The rear of a spindle housing needs a cap that stops the bearings from sliding out backwards.

Datum: the housing's rear face on the spindle's axis; z runs outward.
- Housing: 160 mm outside, 110 mm bearing bore, four M8 threads at 45° and every 90° on a 136 mm circle. Housing and cap go into the arm together, through a 160 mm bore.
- Rear bearing: 6212-2RS, sealed on both sides; outer ring's face at z = −18, 96 to 110 mm across.
- Turning inside: an 80 mm locknut up to z = −7, and the spindle's end at z = 0.
- A rotary union's hexagon, 36 mm across flats, passes through the cap. Its body starts at z = 34.
- An insulating post with an M8 × 10 stud stands at 0° on the 136 mm circle and keeps the union from turning.

A spring and the spindle's weight press on the cap with 1.1 kN. Dusty. 120 a year.

The cap has to reach 18 mm into the housing and touch only the bearing's outer ring. A turned spigot does this: 109.9 mm outside, which slides into the 110 mm bore, and 98 mm inside, which stays on the ring's face and clears the locknut by 9 mm all round.

The flange is 158 mm across. It must be smaller than the 160 mm bore in the arm, or housing and cap couldn't go in as one. It is 12 mm thick, so the post's 10 mm stud doesn't reach the housing. Four 9 mm holes take the M8 screws, each with under 0.3 kN to carry.

Inside, the recess goes 2 mm past the housing's face, so the spindle's end turns free. A 50 mm hole passes the hexagon, about 42 mm over its corners. The gap round it, 4 mm at the corners and 7 mm at the flats, lets dust in, so the bearing's own seals have to keep it out of the balls.

All the faces that matter are round, so it is turned from C45 bar, then drilled, tapped and blackened.

The part in CadQuery (millimetres):

```python
"""Bearing cap."""

from math import cos, radians, sin
import cadquery as cq


def polar(radius, angle):
    return radius * cos(radians(angle)), radius * sin(radians(angle))


def ring(radius, count, start=0):
    return [polar(radius, start + 360 * k / count) for k in range(count)]


LEAD = 0.5  # lead-in chamfer
CLEAR = {4: 4.5, 5: 5.5, 6: 6.6, 8: 9, 10: 11, 12: 13.5, 16: 17.5, 20: 22}
BEARING, BEARING_Z = (60, 110, 22), (-2, 80)  # 6212
HOUSING_D = 160
HOUSING_LONG = 120
CAP_R = 68
CAP_T = 12
CAP_SCREWS = ring(CAP_R, 4, 45)
POST_AT = (CAP_R, 0)

CAP_REACH = HOUSING_LONG - BEARING_Z[1] - BEARING[2]
CAP_PROFILE = [(49, -CAP_REACH), (BEARING[1] / 2 - 0.55, -CAP_REACH), (BEARING[1] / 2 - 0.05, LEAD - CAP_REACH), (BEARING[1] / 2 - 0.05, 0),
               (HOUSING_D / 2 - 1.5, 0), (HOUSING_D / 2 - 1, LEAD), (HOUSING_D / 2 - 1, CAP_T - LEAD), (HOUSING_D / 2 - 1.5, CAP_T), (25, CAP_T),
               (25, 2), (49, 2)]

result = (
    cq.Workplane("XZ")
    .polyline(CAP_PROFILE)
    .close()
    .revolve(360, (0, 0, 0), (0, 1, 0))
    .faces(">Z")
    .workplane(origin=(0, 0, CAP_T))
    .pushPoints(CAP_SCREWS)
    .hole(CLEAR[8])
    .pushPoints([POST_AT])
    .hole(8)
)
```
